Two fans cool a transformer's radiators. Each runs in a short round duct, which also carries the motor. Please design the duct; 120 a year.

Datum is the end toward the radiators, with the axis level. A mounting flange with an 870 mm bore fits round the duct there. The impeller sweeps 846 mm at 720 rpm, and its blades lie between 18 and 94 mm from the datum. A four-armed motor carrier, 8 mm thick, starts at 100 mm and is cut to fit the bore. Its arms are 50 mm wide and end midway between the guard's screws. Its motor weighs 25 kg, with the centre of mass about 246 mm from the datum.

At the open end a wire guard has four tabs outside the duct, 90° apart. M6 screws through them, 190 mm from the datum, enter a stiffening band 24 mm wide inside. Outdoors, −25 to +40 °C.

The flange's bore sets the outside at 870 mm. With a 3 mm wall the inside is 864 mm, so the blade tips run with (864 − 846) / 2 = 9 mm of air. Roundness matters more than strength: the motor's moment, 245 N × 246 mm = 60 N·m, bends a tube of this size with less than 0.1 MPa.

A length of 205 mm encloses the blades and the motor carrier and leaves the open end for the band. The band sits just inside the mouth, where a thin edge would otherwise go out of round.

Four 6.6 mm holes, 90° apart and 15 mm from the mouth, let the guard's M6 screws through to the band's threads.

I roll the duct from S235 sheet and weld one seam, placed 22.5° from a hole, which is 171 mm round the outside, so that it clears both the holes and the ends of the carrier's arms. Flange, carrier and band are then welded on, and the whole is painted. At 120 a year rolling needs no special tool.

The model, in FreeCAD:

```python
"""Fan drum, drawn upright: its axis is Z, and z = 0 is the end toward the radiators."""

import FreeCAD as App
import Part
from FreeCAD import Vector

CLEARANCE = {6: 6.6, 8: 9, 10: 11, 12: 13.5, 16: 18, 20: 22, 24: 26}
DRUM_D = 870
DRUM_L = 205
DRUM_T = 3
GUARD_SCREW_AT = 190


def tube(size, length):
    outer = Part.makeCylinder(size[0] / 2, length)
    inner = Part.makeCylinder(size[0] / 2 - size[1], length)
    return outer.cut(inner)


part = tube((DRUM_D, DRUM_T), DRUM_L)
for axis in (Vector(1, 0, 0), Vector(0, 1, 0)):
    start = Vector(0, 0, GUARD_SCREW_AT) - axis * DRUM_D
    part = part.cut(Part.makeCylinder(CLEARANCE[6] / 2, 2 * DRUM_D, start, axis))

result = part
Part.show(result)
```
